- Purpose: holds the front of a patient's finger against the back strip of an exercise glove, so that the finger follows the strip as it curls.
- Datum: centre of the strip's round end, on the strip's outer face.
- Strip: 1.5 mm thick and 20 mm wide outside, with a 10 mm end radius. Its side skirts reach 8 mm down.
- Finger: about 62 mm round. Its middle joint lies 37 mm behind the datum and bends by up to 84 degrees, about an axis 10.5 mm below the strip's face.
- Cover at least 50 mm of finger behind the datum.
- Load: about 4 N along the curled finger, and 1 N at the fingertip.
- Worn on bare skin, wiped damp.
- Quantity: 120,000 a year.

A finger has to slide in and then be held while it bends, so the pocket is 1.5 mm stretch-faced neoprene. It is shaped in one piece over a pad, which leaves no seam under the fingertip.

Inside it is 20 mm wide, the same as the strip outside. Its rim sits 5.5 mm below the strip's face, so it laps the skirts by 2.5 mm for sewing. From the rim it is 14 mm deep. With the strip that leaves 18 mm of height and about 64 mm round, close to the finger. Whether this holds 4 N is to be tested.

It reaches 58.5 mm behind the datum. Under the middle joint the cloth is 9.75 mm below the bending axis. 84 degrees shorten it by 14.3 mm in a round bend, and by 2 x 9.75 x tan 42° = 17.6 mm in a sharp fold, which would otherwise bunch. An oval opening, 8 mm along and 13 mm across, would take up only 8 mm of that, and leave 6.3 to 9.6 mm under the joint. Beside the middle it would be more, as the oval narrows: at its ends, 6.5 mm to each side, the cloth is still 9.1 mm below the axis, and all of its 13.3 to 16.4 mm would bunch.

So the opening is a wedge. At the cloth's outer face under the finger it is 19 mm long, where a sharp fold needs 2 x 10.5 x tan 42° = 18.9 mm. It runs up both sides, narrowing evenly to a point at the height of the bending axis, 5 mm from the rim. That leaves 2.5 mm between the point and the lap for sewing. The edge is cut and not turned, as a double edge would close the gap too early; faced neoprene doesn't fray.

Under the finger, 27.2 mm of cloth is left between datum and opening, and a band of 12.3 mm behind it; along the rim the pocket runs through. The test with 4 N needs a pocket with this opening, since it leaves less cloth to hold the finger.

The model, in build123d:

```python
"""Finger pocket, drawn straight and palm side up.

The origin is at the rim, 5.5 mm below the brief's datum; x runs toward the fingertip, z toward the palm.
The glove's strips carry bellows in saddles. The first saddle of a digit is its root holder, the last its tip cap, which
stands over the datum; a fold group is the length of bellows between two saddles.
"""

from build123d import *

CLOTH = 1.5
WRIST_X = 30
BACK_Z = 76
FACETS = {
    "palm": (20, 39, 174, 2),
    "thenar": (53.5, 28, -130, 15.5),
    "thumb": (50, 20, -55, 7.5),
    "index": (28, 0, -7, -1),
    "middle": (0, 0, 0, 0),
    "ring": (3, 0, 4, 0.6),
    "little": (-9, 1.4, 18, 6.3),
    "edge": (-17, 10, 120, 26),
}
FINGER_BACK = [30, 30, 20, 20, 20, 20]
RIM_DROP = 5.5
FINGER_DEPTH = 15.5
PULP_R = 8
POCKET_GROUPS, MOUTH = 3, 4  # a pocket reaches over the last fold groups, and a little past their first saddle
OPENING_L, JOINT_Z = 19, 5  # the opening's length at the outer face, and the height of the middle joint's axis, where it ends
PITCH, SHORT_PITCH = 20, 16
FLAT, CURL, SHORT, SPLAY = (PITCH, 0, 0), (PITCH, 7, 0), (SHORT_PITCH, 0, 0), (SHORT_PITCH, 0, 18)
LONG_FINGER = [FLAT, FLAT, CURL, CURL, CURL, CURL, CURL]
STEPS = {
    "thumb": [FLAT, FLAT, CURL, CURL, CURL, CURL],
    "index": LONG_FINGER,
    "middle": LONG_FINGER,
    "ring": LONG_FINGER,
    "little": [SHORT, SPLAY, CURL, CURL, CURL, CURL],
}
ROOTS = {"thumb": (18.5, 1.5, 12), "index": (44, 9, -2), "middle": (46, 11, -3), "ring": (32, -14.5, -4), "little": (35.5, -20, -24)}
DIGITS = list(STEPS)
AXIS_H = 11.5


def point(frame, x=0, y=0, z=0):
    return (frame * Pos(x, y, z)).position


def facet(name, lift=0, flared=True):
    y, depth, roll, flare = FACETS[name]
    return Pos(WRIST_X, y, BACK_Z - depth) * Rot(roll, 0, 0) * Rot(0, -flare * flared, 0) * Pos(0, 0, lift)


def chain(first, steps):
    """The frames of a digit's saddles, and of the spans that lead to them; all stand on the fabric.

    Each step makes half of its bend at either saddle; root holder and tip cap lie in line with their spans."""
    up, down = Pos(0, 0, AXIS_H), Pos(0, 0, -AXIS_H)
    feet, spans = [first], [None]
    for k, (pitch, bend, turn) in enumerate(steps, 1):
        half = up * Rot(0, bend / 2, turn / 2) * down
        spans.append(feet[-1] * half if k > 1 else first)
        feet.append(spans[-1] * Pos(pitch, 0, 0) * (half if k < len(steps) else Pos()))
    return feet, spans


CHAINS = {d: chain(facet(d) * Pos(*ROOTS[d][:2]) * Rot(0, 0, ROOTS[d][2]), STEPS[d]) for d in DIGITS}
FEET, SPANS = ({d: CHAINS[d][part] for d in DIGITS} for part in (0, 1))
POCKET_AT = {d: SPANS[d][-2] * Pos(point(SPANS[d][-2].inverse() * FEET[d][-1], z=-RIM_DROP).X, 0, -RIM_DROP) * Rot(180, 0, 0) for d in DIGITS}


def under_saddle(k):
    """Where saddle k, counted from the tip, lies along a pocket."""
    return point(POCKET_AT["middle"].inverse() * FEET["middle"][-1 - k], z=-RIM_DROP).X


def pulp_form(width, depth, skin=0, past=0):
    """The room in a pocket, straight and palm side up, or with skin its outside; past lengthens it at rim and mouth."""
    length = MOUTH + past - under_saddle(POCKET_GROUPS)
    with BuildPart() as form:
        with BuildSketch(Plane.XY.offset(-past)):
            with Locations((-length, 0)):
                SlotCenterToCenter(2 * length, width + 2 * skin)
        extrude(amount=past + depth - CLOTH + skin)
        fillet(form.edges().group_by(Axis.Z)[-1], PULP_R - CLOTH + skin)
        split(bisect_by=Plane.YZ.offset(-length))
    return form.part


width = FINGER_BACK[-1]
depth = FINGER_DEPTH
wedge_h = depth - JOINT_Z

with BuildPart() as piece:
    add(pulp_form(width, depth, CLOTH))
    add(pulp_form(width, depth, past=1), mode=Mode.SUBTRACT)
    # The opening under the middle joint: a wedge that closes as the finger bends, drawn twice as high to cut right through
    with BuildSketch(Plane.XZ):
        with Locations((under_saddle(POCKET_GROUPS - 1), JOINT_Z)):
            Polygon((0, 0), (OPENING_L, 2 * wedge_h), (-OPENING_L, 2 * wedge_h), align=None)
    extrude(amount=width, both=True, mode=Mode.SUBTRACT)

result = piece.part
```
